In a two-pole, 2.2 kW motor, this conductor fills slots in the laminated rotor core and carries the currents that produce 7.4 N m at 2,850 rpm. The core is 79.2 mm across and 105 mm long, with slots to be punched to suit, and it turns in a stator of 80 mm bore with 24 slots; beyond each end of the core there is room up to 82 mm across and 30 mm long, round a shaft of up to 32 mm. The finished rotor must be balanced, we pour aluminium casting alloys but never pure aluminium, and we need 4,000 a year.

Low resistance matters most here, yet the metal has to be a casting alloy. A356 conducts about 39% as well as copper, against 62% for pure aluminium. The end rings are therefore 20 mm long, where 20 x 39 / 62 = 12.6 mm of pure metal would do.

Bars and rings are gravity cast in one pour through the core, so there are no joints to heat up. The 20 bars are 9.7 mm deep and narrow toward the shaft, which leaves steel teeth of an even 4.6 mm between them. They lie 0.8 mm under the core's surface, so the steel keeps the melt out of the air gap. Over the core's length they twist by 15°, one stator slot, so that the rotor doesn't catch at each slot.

The rings are 78 mm outside and 36 mm inside, clear of coils and shaft. Ten pegs on each ring, 5 mm high, take balancing washers.

CAD program (CadQuery, mm):

```python
"""Rotor cage."""

import cadquery as cq

STATOR_BORE = 80
AIR_GAP = 0.4
CORE_L = 105
BARS = 20
SKEW = 15
END_RING = 20
PEGS = 10
PEG_H = 5


def rotor_bars():
    """Bars in closed slots, skewed by one stator slot."""
    r = STATOR_BORE / 2 - AIR_GAP
    section = (
        cq.Sketch()
        .polygon([(r - 10.5, -2.3), (r - 0.8, -3.8), (r - 0.8, 3.8), (r - 10.5, 2.3), (r - 10.5, -2.3)])
        .vertices("<X")
        .fillet(1)
        .reset()
        .vertices(">X")
        .fillet(2)
        .reset()
    )
    bar = cq.Workplane("YZ").placeSketch(section).twistExtrude(CORE_L, SKEW)
    return [bar.rotate((0, 0, 0), (1, 0, 0), 360 * i / BARS) for i in range(BARS)]


def end_rings():
    rings = cq.Workplane()
    for near, way, end in ((0, -1, "<X"), (CORE_L, 1, ">X")):
        far = near + way * END_RING
        ring = (
            cq.Workplane("XY")
            .polyline([(near, 18), (near, STATOR_BORE / 2 - 1), (far, STATOR_BORE / 2 - 1), (far, 19)])
            .close()
            .revolve(360, (0, 0, 0), (1, 0, 0))
            .faces(end)
            .edges()
            .fillet(1)
        )
        pegs = (  # pegs for the balancing washers
            cq.Workplane(cq.Plane(origin=(far, 0, 0), xDir=(0, 1, 0), normal=(way, 0, 0)))
            .polarArray(28, 180 / PEGS, 360, PEGS)
            .circle(2.5)
            .extrude(PEG_H, taper=3)
        )
        rings = rings.union(ring.union(pegs))
    return rings


cage = end_rings()
for bar in rotor_bars():
    cage = cage.union(bar)

result = cage
```
